- Four welded pads on a cart's frame carry one wheel's suspension plate. Welding leaves them out of plane; packs of these pieces bring them level within 0.05 mm.
- Each pad is a face of 100 × 50 mm, standing upright.
- From the pad's centre, M16 screws pass at −32 and 0 mm along its length. Some pads also have a 10 mm dowel at +32 mm, and pads are fitted either way round.
- The gap is 2 mm nominal, and anything from 0 to 4 mm in practice.
- Each screw clamps with about 100 kN.
- A fitter must be able to change a pack with the screws slackened, not removed.
- 384 a year at the nominal thickness; indoors, with some condensation.

Changing a pack without removing screws calls for open slots instead of holes. Three slots, each 17.5 mm wide, open at the lower edge, so the shim drops over the screws from above and hangs there by its own weight. The dowel gets the same slot as the screws. That makes the outline symmetrical, and it fits whichever way round the pad is.

The outline matches the pad, 100 × 50 mm, with 3 mm corners. After the slots about 3,300 mm² remain, so two screws press with 200,000 / 3,300 = 60 MPa, which steel takes without settling.

The basic leaf is 2 mm. Thinner leaves, cut to the same outline, make up the rest. Stainless 304 keeps thin leaves from rusting and changing the height. The 2 mm leaf is cut by laser and tumbled, since a burr would spoil the 0.05 mm. Leaves of about 0.1 mm would crease in the drum, so the thin ones are etched, which leaves no burr.

The model, in CadQuery:

```python
"""Pad shim, drawn lying flat about the pad's centre; +Y is up once it is fitted. Its slots open downward, so a leaf can be changed with the screws only slackened."""

import cadquery as cq

PAD_L = 100
PAD_W = 50
PAD_PITCH = 32
PAD_SHIM_T = 2  # packs of 0 to 4 bring the welded pads into plane within 0.05, in place of facing them on a boring mill
CLEAR = {3: 3.4, 4: 4.5, 5: 5.5, 6: 6.6, 8: 9, 10: 11, 12: 13.5, 14: 15.5, 16: 17.5}
PAD_TAPS, PAD_DOWEL = [(-PAD_PITCH, 0), (0, 0)], (PAD_PITCH, 0)

shim = (
    cq.Workplane("XY")
    .box(PAD_L, PAD_W, PAD_SHIM_T, centered=(True, True, False))
    .edges("|Z")
    .fillet(3)
    .faces(">Z")
    .workplane(origin=(0, 0, 0))
    .pushPoints([(x, -PAD_W / 2) for x, y in (*PAD_TAPS, PAD_DOWEL)])
    .slot2D(PAD_W + CLEAR[16], CLEAR[16], 90)
    .cutThruAll()
)

result = shim
```
